- This upright carries two forks that hold wafers between them, on a moving carriage. Datum: the carriage plate's top, on the centreline.
- Foot: the plate offers M4 screws from below at ±13.5 and 4.1 mm dowel holes at ±6.75, all in one row.
- Behind it stand two angle brackets, each with an M5 screw at ±11.5, 19 up.
- Upper fork: fixed by two M4 from behind at ±10, 190.25 up.
- Lower fork: clamped by two M4, one 10 mm above the other on the centreline. The lower screw is set anywhere from 5 to 35 up.
- Both forks will be notched to suit the post. Their prongs start 26 mm from the centreline.
- A hand may push 150 N along the travel at the top, taken as 217 up, without lasting bend.
- 200 a year.

A flat bar of 6061-T6, 35 x 8 x 217 mm, gives both forks a plain face to seat on and edges to align their notches.

The lower fork's range becomes one upright slot, 4.5 mm wide and 44.5 mm long, starting 3 mm above the foot.

The weakest section is 19 mm up, where the slot and two M5 threads leave 20.5 mm of width. The hand's push gives 150 x 198 / (20.5 x 8² / 6) = 136 MPa there, against a yield of about 240 MPa. The bar springs about 4 mm at the top and comes back.

In the foot, the two M4 threads leave 2 mm of wall front and back. Two pressed dowels set the position, so the screws only clamp.

The bar is milled, and the foot's holes are drilled in a jig, since they lie in its narrow end. The long edges are chamfered 0.8 mm.

CAD program (build123d, mm):

```python
"""Post, built lying on its back face: Y runs up from the foot, and Z from the back face to the front."""

from collections import namedtuple
from build123d import *

PITCH = {2: 0.4, 3: 0.5, 4: 0.7, 5: 0.8, 6: 1}
CLEARANCE = {2: 2.4, 3: 3.4, 4: 4.5, 5: 5.5}
DOWEL_TIGHT = 3.98
DRILL_POINT = 0.3  # a 118 degree point's length, in diameters
Holes = namedtuple("Holes", "kind d depth at out through head sink", defaults=(False, 0, 0))
PZ = (0, 0, 1)
NY = (0, -1, 0)
NZ = (0, 0, -1)


def tapped(m, depth, at, out, through=False, mouth=0):
    return Holes("tapped", m, depth, at, out, through, mouth)


def reamed(d, depth, at, out, through=False):
    return Holes("reamed", d, depth, at, out, through, d + 0.6)


def drilled(d, depth, at, out, mouth=0):
    return Holes("drilled", d, depth, at, out, True, mouth)


def pilot(holes):
    """Diameter and depth of the hole that is drilled ahead of a tap or reamer."""
    if holes.kind == "tapped":
        return holes.d - PITCH[holes.d], holes.depth + 1.5 * PITCH[holes.d] + 0.2
    return round(holes.d) - (0.1 if holes.d < 5 else 0.2), holes.depth + 0.6


def on_z(spots, z):
    return [(x, y, z) for x, y in spots]


def both_sides(x, *ys):
    return [(side * x, y) for y in ys for side in (1, -1)]


POST_W = 35
POST_T = 8
POST_L = 217
POST_BEVEL = 0.8
POST_SCREW_X = 13.5
POST_DOWEL_X = 6.75
FORK_SCREW_X = 10
POST_SCREWS = (-POST_SCREW_X, POST_SCREW_X)
BRACKET_X = 11.5
BRACKET_SCREW = 19
POST_SLOT_Z, POST_SLOT_L = 25.25, 44.5  # the lower fork is set along it, for 125 to 156 mm square wafers
UPPER_FORK_Z = 186.5
FORK_T = 7.5
POST_HOLES = [
    drilled(CLEARANCE[4], POST_T, on_z(both_sides(FORK_SCREW_X, UPPER_FORK_Z + FORK_T / 2), POST_T), PZ),
    tapped(5, POST_T, on_z(both_sides(BRACKET_X, BRACKET_SCREW), 0), NZ, True),
    tapped(4, 8.3, [(x, 0, POST_T / 2) for x in POST_SCREWS], NY),
    reamed(DOWEL_TIGHT, 5, on_z(both_sides(POST_DOWEL_X, 0), POST_T / 2), NY)]
HANGING = (Align.CENTER, Align.CENTER, Align.MAX)


def drill_shape(d, depth):
    """A blind hole as the drill leaves it."""
    with BuildPart() as hole:
        with BuildSketch(Plane.XZ):
            Polygon((0, 0), (0, -depth - DRILL_POINT * d), (d / 2, -depth), (d / 2, 0), align=None)
        revolve(axis=Axis.Z)
    return hole.part


def cut_holes(groups):
    """Cuts groups of holes into the piece that is being built."""
    for g in groups:
        with Locations(*[Plane(at, z_dir=g.out) for at in g.at]):
            Cylinder(g.d / 2, g.depth, align=HANGING, mode=Mode.SUBTRACT)
            if g.kind in ("tapped", "reamed") and not g.through:
                add(drill_shape(*pilot(g)), mode=Mode.SUBTRACT)
            if g.sink:
                Cylinder(g.head / 2, g.sink, align=HANGING, mode=Mode.SUBTRACT)
            elif g.head:
                Cone(g.d / 2, g.head / 2, (g.head - g.d) / 2, align=HANGING, mode=Mode.SUBTRACT)


with BuildPart() as post:
    Box(POST_W, POST_L, POST_T, align=(Align.CENTER, Align.MIN, Align.MIN))
    chamfer(post.edges().filter_by(Axis.Y), POST_BEVEL)
    with BuildSketch():  # the lower fork is set along this slot
        with Locations((0, POST_SLOT_Z)):
            SlotOverall(POST_SLOT_L, CLEARANCE[4], rotation=90)
    extrude(amount=POST_T, mode=Mode.SUBTRACT)
    cut_holes(POST_HOLES)

result = post.part
```
